The upper third of a plug-in rectifier's front needs a cover that shows three status lamps. It sits on a 1.5 mm steel door with two 3.2 mm holes, 28 mm either side of centre; the point midway between them, on the door's front face, is the datum.

A clear light guide lies on the door. Its three rods, 10 mm below the datum and 19, 27 and 35 mm to the left, taper forward from 4 mm to 3.7 mm thick, then step down to 2.7 mm for the last 2.2 mm before their tips, 11.5 mm ahead of the door. The cover must keep the guide in place. Below, a handle ends 15.3 mm under the datum; the door's top edge is 22.5 mm above. Neighbouring fronts stand at 88 mm pitch, and 16 mm is free ahead of the door. The part is within a mains unit, so it must resist flame. It is made 8,000 times a year.

An open-backed box in flame-retardant PC-ABS covers the area with little material, and 8,000 a year justify an injection mould. Walls of 1.8 mm and 1 degree of draft let it fill and release.

It is 87 mm wide, leaving 1 mm to the next front, and 37.5 mm high, with 0.3 mm to the handle. Its face leans back from 11.8 mm deep at the bottom to 9.5 mm at the top.

The lamp holes are 3 mm. The rods' narrow ends pass and come flush with the face, while their 3.7 mm shoulders can't, so the cover traps the guide against the door with no fastener of its own.

Two bosses reach from the face back to the door. Screws enter them from behind, so none shows at the front. The bosses are cored, with a hole tapering from 2.4 mm at the mouth, for 2.9 mm thread-forming screws.

The part in FreeCAD (millimetres):

```python
"""Bezel. x runs to the rear, y to the left as seen from the front, and z up; the datum between the door's two screw holes is at (-6, 0, 88)."""

import math

import FreeCAD as App
import Part
from FreeCAD import Vector

DOOR_X = -6
DOOR_TOP = 110.5
FRONT_HALF, WALL, DRAFT = 43.5, 1.8, 1
BEZEL_FACE = ((-17.8, 73), (-15.5, DOOR_TOP))
BEZEL_SCREWS = ((-28, 88), (28, 88))
LAMPS_Y, LAMP_Z, LAMP_D = (19, 27, 35), 78, 3


def rods(x, places, d, length, end_d):
    """Round tapered pins along x, at places (y, z)."""
    return Part.makeCompound([
        Part.makeCone(d / 2, end_d / 2, length, Vector(x, y, z), Vector(1, 0, 0))
        for y, z in places
    ])


def rounded_outline(x, half, z0, z1, r):
    """A rectangle across x with rounded corners, from -half to half in y and z0 to z1 in z."""
    centres = (
        (half - r, z1 - r, 0),
        (r - half, z1 - r, 90),
        (r - half, z0 + r, 180),
        (half - r, z0 + r, 270),
    )
    corners = []
    for y, z, start in centres:
        angles = [math.radians(start + a) for a in (0, 45, 90)]
        corners.append([Vector(x, y + r * math.cos(a), z + r * math.sin(a)) for a in angles])
    edges = []
    for corner, following in zip(corners, corners[1:] + corners[:1]):
        edges.append(Part.Arc(*corner).toShape())
        edges.append(Part.makeLine(corner[2], following[0]))
    return Part.Wire(edges)


def front_block(face, back, inset=0):
    """The drafted block of a front piece; with an inset, the room inside it."""
    z0, z1 = face[0][1] + inset, face[-1][1] - inset
    half = FRONT_HALF - inset
    line = [(x + inset, z) for x, z in face]
    narrowing = 15 * math.tan(math.radians(DRAFT))
    block = Part.makeLoft([
        rounded_outline(back, half, z0, z1, 0.8),
        rounded_outline(back - 15, half - narrowing, z0 + narrowing, z1 - narrowing, 0.8 - narrowing),
    ], True, True)

    profile = [(back, line[-1][1]), (back, line[0][1]), *line]
    points = [Vector(x, -FRONT_HALF - 1, z) for x, z in profile]
    side = Part.Face(Part.makePolygon(points + points[:1])).extrude(Vector(0, 2 * (FRONT_HALF + 1), 0))

    block = block.common(side).removeSplitter()
    front = min(block.Faces, key=lambda f: f.CenterOfMass.x)
    return block.makeFillet(0.5, front.Edges)


def screw_bosses(face, places, pilot=2.4):
    """Cored bosses from the face back to the door, for 2.9 thread-forming screws; pilot is the hole's mouth."""
    return (
        front_block(face, DOOR_X, WALL / 2)
        .common(rods(DOOR_X - 13, places, 6.3, 13, 5.8))
        .cut(rods(DOOR_X - 13, places, pilot - 0.5, 13, pilot))
    )


lamps = Part.makeCompound([
    Part.makeCylinder(LAMP_D / 2, 6, Vector(-20, y, LAMP_Z), Vector(1, 0, 0))
    for y in LAMPS_Y
])

bezel = (
    front_block(BEZEL_FACE, DOOR_X)
    .cut(front_block(BEZEL_FACE, DOOR_X, WALL))
    .fuse(screw_bosses(BEZEL_FACE, BEZEL_SCREWS))
    .cut(lamps)
    .removeSplitter()
)

result = bezel
Part.show(result)
```
